Two insulated power cores, each 2.3 mm across, enter a crawling robot hand side by side. This part holds them against a flat plastic face, so that a tug does not reach the plug inside. On the table the tug can reach about 9 N, since beyond that the hand itself slides. From the middle of the cores, the face has one 1.6 mm hole 7 mm to each side, 7 mm deep, in line across the cable. Plates stand 16 mm to each side of the same middle. The cores bend sharply just outside and flex as the hand walks, so their insulation must not be cut. Five are needed a year.

A small bridge over the cores does the job: 7 mm along the cable, 21 mm across it and 4 mm high.

Its groove is 5.0 mm wide for 4.6 mm of cable, and 2.1 mm deep for 2.3 mm cores. When the bridge is screwed down flat, it pinches them by 0.2 mm. The screws cannot crush the insulation, because the bridge meets the face first. Whether 0.2 mm holds 9 N is to be tested by a pull.

Both mouths of the groove are rounded to 1 mm, so the flexing cores do not bend over an edge. The two holes are countersunk for 2 mm thread-forming screws, whose heads then lie flush beside the moving cable.

It is printed solid in PETG on its back, with the groove upward. The groove needs no support there, and its surface stays clean in 0.1 mm layers.

CAD program (CadQuery, mm):

```python
"""Tether clamp. Its groove pinches the two cores lightly, and is rounded at both mouths."""

import cadquery as cq

CLEAR = {1.6: 1.8, 2: 2.2, 2.5: 2.7, 3: 3.4, 4: 4.5, 5: 5.5, 6: 6.6}  # clearance holes by thread
CSK_D = 3.8
TETHER_D = 2.3
CLAMP_SIZE = (7, 21, 4)
CLAMP_SCREW_Z = 7
CLAMP_BITE = 0.2
CLAMP_FLARE = 1
UP = (True, True, False)
SIDES = (1, -1)

CLAMP_SCREWS = [(0, side * CLAMP_SCREW_Z) for side in SIDES]

groove = (CLAMP_SIZE[0], 2 * TETHER_D + 0.4, TETHER_D - CLAMP_BITE)
mouths = cq.selectors.BoxSelector(
    (-groove[0], -groove[1] / 2 - 0.1, 0.1),
    (groove[0], groove[1] / 2 + 0.1, groove[2] + 0.1),
)
clamp = (
    cq.Workplane("XY")
    .box(*CLAMP_SIZE, centered=UP)
    .edges("|Z")
    .fillet(1.5)
    .cut(cq.Workplane("XY").box(*groove, centered=UP))
    .faces("<X or >X")
    .edges(mouths)
    .fillet(CLAMP_FLARE)
    .faces(">Z")
    .workplane(origin=(0, 0, 0))
    .pushPoints(CLAMP_SCREWS)
    .cskHole(CLEAR[2], CSK_D, 90)
)

result = clamp
```
